A 3 kg parachute-landed aircraft comes down on its back, and the rear corners of its body scrape the ground. The left corner needs a wear piece on the thin plastic upper shell.

Datum: the corner where the body's trailing edge meets the wing seam. Measure inboard, forward and up.

- The shell ends 0.2 mm inboard of the seam. The wing beyond must stay free to slide off.
- The trailing edge runs inboard and aft, and is 12 mm aft at 46 mm inboard.
- The shell's outer face is a smooth curve through these heights: 0.7 mm at (0.4, 1.5), 1.8 mm at (0.4, 17) and 6.6 mm at (46, 60).
- Load: about 2 J at touchdown, then sliding on stones.
- It lies in the airflow, so it should stand less than 1.5 mm proud.
- Rain and sun.
- Yearly need: 100.

Stones would cut through a thin shell, so the patch is a sacrificial layer of tough nylon. Its inner face must match a doubly curved surface. Sintered PA12 gives that shape directly, with no form to make, and black paint finishes it.

The patch is 1 mm thick and lies 0.1 mm off the shell, which is the room for glue. In total it stands 1.1 mm proud.

The outline has five sides and covers about 1,650 mm². It fills the corner, where the ground touches, and runs forward along a slanted edge. It stops 0.4 mm short of the seam, so the wing slides past without catching it. At the seam it ends 1.5 mm ahead of the trailing edge. Corners are rounded to 1 mm, because a sharp corner is where a bonded patch starts to peel.

The part in CadQuery (millimetres):

```python
"""Left skid patch.

x runs outboard from the aircraft's centre line, y aft, z up. The brief's datum corner lies at (166, 589, 90), so its inboard is -x and its forward is -y.
"""

import math
from functools import cache
import cadquery as cq

TIP_X = 713
SKIN = 0.5
STATIONS = [
    (0, 24, 649, 77, 90, 1),
    (34, 49, 643, 77.5, 90, 0.82),
    (75, 108, 623, 79.5, 90, 0.42),
    (120, 164, 601, 81.5, 90, 0.1),
    (166, 209, 589, 82.5, 90, 0),
    (220, 248, 591, 82, 89.5, 0),
    (280, 290.5, 605, 81.5, 89, 0),
]
TIP_STATION = (TIP_X, 600, 749, 77.5, 86, 0)
WING_SECTION = (0.195, 0.265, 0.11, 0.095)  # reflexed, in chords
HULL_SECTION = (0.235, 0.28, 0.13, 0.105)


@cache
def station_slopes(column):
    """Slopes of the smooth curve through one column of STATIONS: level at the centre line, running out into the straight wing."""
    rows = [*STATIONS, TIP_STATION]
    steps = [b[0] - a[0] for a, b in zip(rows, rows[1:])]
    rates = [(b[column] - a[column]) / step for a, b, step in zip(rows, rows[1:], steps)]
    slopes = [0, *rates[1:]]
    for _ in range(20):
        for i in range(1, len(slopes) - 1):
            left, right = steps[i - 1], steps[i]
            slopes[i] = (right * (3 * rates[i - 1] - slopes[i - 1]) + left * (3 * rates[i] - slopes[i + 1])) / (2 * (left + right))
    return slopes


@cache
def station(x):
    """Leading and trailing edge y, their z, and the hull's share at x."""
    x = abs(x)
    if x >= STATIONS[-1][0]:
        return [STATIONS[-1][c] + station_slopes(c)[-1] * (x - STATIONS[-1][0]) for c in range(1, 6)]
    i = max(k for k, row in enumerate(STATIONS) if row[0] <= x)
    a, b = STATIONS[i : i + 2]
    step = b[0] - a[0]
    t = (x - a[0]) / step
    return [a[c] + (b[c] - a[c]) * t * t * (3 - 2 * t) + step * t * (1 - t) * ((1 - t) * station_slopes(c)[i] - t * station_slopes(c)[i + 1]) for c in range(1, 6)]


def aerofoil(weights, s):
    """Height of one side of a section over its chord line, in chords, at the fraction s * s of the chord."""
    u = s * s
    return s * (1 - u) * sum(w * math.comb(3, i) * u**i * (1 - u) ** (3 - i) for i, w in enumerate(weights))


def skin_point(x, s, depth=0.0):
    """The point that lies depth under the top skin, in the plane x. s runs from 0 at the leading edge to 1 at the trailing edge."""
    if depth:
        along = (skin_point(x, s + 1e-4) - skin_point(x, s - 1e-4)).normalized()
        inward = cq.Vector(0, along.z, -along.y)
        lean = (skin_point(x + 0.5, s) - skin_point(x - 0.5, s)).dot(inward)
        return skin_point(x, s) + inward * (depth * math.hypot(1, lean))
    lead, trail, lead_z, trail_z, hull = station(x)
    weights = [w + (h - w) * hull for w, h in zip(WING_SECTION, HULL_SECTION)]
    height = (trail - lead) * aerofoil(weights, s) + SKIN * s * s + 0.05
    return cq.Vector(x, lead + (trail - lead) * s * s, lead_z + (trail_z - lead_z) * s * s + height)


def spread(first, last, count):
    return [first + (last - first) * k / (count - 1) for k in range(count)]


def skin_section(x, depth):
    """The closed outline in the plane x that reaches 35 down from the skin curve at depth."""
    points = [skin_point(x, s, depth) for s in spread(0.85, 1.01, 21)]
    return (
        cq.Workplane("YZ", origin=(x, 0, 0))
        .spline([(p.y, p.z) for p in points], parameters=list(range(len(points))))
        .line(0, -35)
        .lineTo(points[0].y, points[0].z - 35)
        .close()
        .val()
    )


def under_skin(depth):
    """The solid below the skin surface at depth."""
    return cq.Workplane(obj=cq.Solid.makeLoft([skin_section(x, depth) for x in spread(98, 172, 5)]))


SKID = [(104, 546), (120, 529), (165.6, 572), (165.6, 587.5), (150, 591.5)]

outline = cq.Sketch().polygon([*SKID, SKID[0]]).vertices().fillet(1)

result = (
    cq.Workplane("XY", origin=(0, 0, 80))
    .placeSketch(outline)
    .extrude(30)
    .intersect(under_skin(-1.1))
    .cut(under_skin(-0.1))
)
```
